A multicopter's arm is a 30 mm tube held between two level plates, 40 mm apart, with its axis midway. We need the lower half of the clamp that holds it.

Datum: a point on the tube's axis, x outward along the arm.
- Lower plate: 20 mm below the axis; four M3 screws come up through it at x = ±25, y = ±11.5 mm.
- Upper clamp half: drawn down by four M3 screws at x = ±25, y = ±19 mm. The halves must grip the tube before they meet.
- The tube has a 3.03 mm hole in its underside at x = +15 mm. Use it to fix the arm's reach and stop it from turning.
- Load: 117 N upward on the arm at x = 425 mm.
- Outdoor use with spray mist; keep it light.
- 800 a year.

The arm's load is mostly a moment, so the clamp should hold the tube at two places far apart. I put a 10 mm wide saddle at each screw row, 50 mm apart. The inner saddle then takes 117 × 400 / 50 = 936 N downward.

A 27 mm wide spine joins the saddles, and the metal beside it is milled away with 6.5 mm corner radii. The piece is 60 x 46 mm and is milled from 6061-T6, then anodised against the mist. At 800 a year it needs no casting tool.

The seat is 30.1 mm in diameter. The top face stops 0.3 mm below the tube's axis, so the halves close on the tube and not on each other. The upper half's screws have tapped holes right through. Those for the plate are blind, 7 mm deep, and end short of the seat. A 2.98 mm hole at x = +15 mm holds a pressed 3 mm dowel, which enters the tube.

CAD program (CadQuery, mm):

```python
"""Lower clamp, drawn upside down: the origin is on the tube's axis, x points outward and z down to the lower plate."""

import cadquery as cq

TUBE_SEAT = 30.1
DOWEL_D = 3
DOWEL_SEAT = DOWEL_D - 0.02
STUB_DOWEL_R = 140
PLATE_GAP = 40
CLAMP_R, SADDLE_X, SADDLE_T, CLAMP_W, SPINE_W, CLAMP_SCREW_Y, CLAMP_GAP = 125, 25, 10, 46, 27, 19, 0.6
CLAMP_L = 2 * SADDLE_X + SADDLE_T
PLATE_SCREW_Y = 11.5
PLATE_TAP = 6

CLAMP_HOLES = [(x, y) for x in (-SADDLE_X, SADDLE_X) for y in (-CLAMP_SCREW_Y, CLAMP_SCREW_Y)]
CLAMP_TAPS = [(x, y) for x in (-SADDLE_X, SADDLE_X) for y in (-PLATE_SCREW_Y, PLATE_SCREW_Y)]
CLAMP_DOWEL = (STUB_DOWEL_R - CLAMP_R, 0)


def clamp_half(*holes):         # two saddles on a spine, which passes the arm's moment to the plates as push and pull
    height = (PLATE_GAP - CLAMP_GAP) / 2
    base = cq.Workplane("XY", origin=(0, 0, CLAMP_GAP / 2))
    recesses = (
        base.pushPoints([(0, -(SPINE_W + CLAMP_W) / 2), (0, (SPINE_W + CLAMP_W) / 2)])
        .rect(CLAMP_L - 2 * SADDLE_T, CLAMP_W)
        .extrude(height)
        .edges("|Z")
        .fillet(6.5)
    )
    tube = cq.Workplane("YZ").circle(TUBE_SEAT / 2).extrude(CLAMP_L, both=True)
    clamp = base.rect(CLAMP_L, CLAMP_W).extrude(height).cut(recesses).cut(tube)
    for places, d, depth in (*holes, (CLAMP_TAPS, 3, PLATE_TAP + 1)):
        clamp = clamp.cut(
            cq.Workplane("XY", origin=(0, 0, PLATE_GAP / 2)).pushPoints(places).circle(d / 2).extrude(-depth)
        )
    return clamp


result = clamp_half((CLAMP_HOLES, 3, PLATE_GAP), ([CLAMP_DOWEL], DOWEL_SEAT, PLATE_GAP))
```
